- Mounts the travel motor at the rear of an excavator's track beam.
- Datum: motor axis, at the motor's mounting face.
- Motor: 114 mm pilot, 172 mm face, six M10 threads 14 mm deep on a 140 mm circle, the first 30 degrees above horizontal. The motor's inboard end passes through.
- The beam ends in a crosswise plate whose rear face is 157.3 mm in front of the axis. It reaches 93 mm above and below it.
- The track's inner lugs pass 104 mm from the axis.
- Loads: 960 Nm drive torque; up to 16.6 kN forward from track tension, 44 mm outboard of the mounting face.
- Fits left and right. Mud and stones; 1,200 a year.

Track tension pulls 44 mm away from the mounting face, so the plate sees about 0.73 kNm of bending besides the drive torque. I choose 12.7 mm S355, laser cut and welded to the end of the beam.

The rear is a half round of 88 mm radius about the motor axis. That covers the motor's 172 mm face and stays 16 mm inside the track's lugs. The sides run straight forward, so the weld to the beam is 176 mm high.

The bore is 114.4 mm, a loose fit that still centres the pilot. Six 11 mm holes take the M10 screws from inboard; each carries 960/(6 x 0.07) = 2.3 kN from the torque. The outline and holes are the same above and below the axis, so one plate turned over serves the other side.

The model, in CadQuery:

```python
"""Motor plate. x points outboard, y to the rear, z up.

The origin is not the datum: the motor's axis is at y = 540, z = 0, and its mounting face at x = -44.
"""

import cadquery as cq

P13 = 12.7
WHEELS = 540
BEAM_H = 88
BEAM_END = 370
MOTOR_X = -44
MOTOR_PCD = 140

result = (
    cq.Workplane("YZ", origin=(MOTOR_X - P13, WHEELS, 0))
    .moveTo(BEAM_END + P13 - WHEELS, -BEAM_H)
    .lineTo(0, -BEAM_H)
    .threePointArc((BEAM_H, 0), (0, BEAM_H))
    .lineTo(BEAM_END + P13 - WHEELS, BEAM_H)
    .close()
    .moveTo(0, 0)
    .circle(114.4 / 2)
    .polarArray(MOTOR_PCD / 2, 30, 360, 6)
    .circle(11 / 2)
    .extrude(P13)
)
```
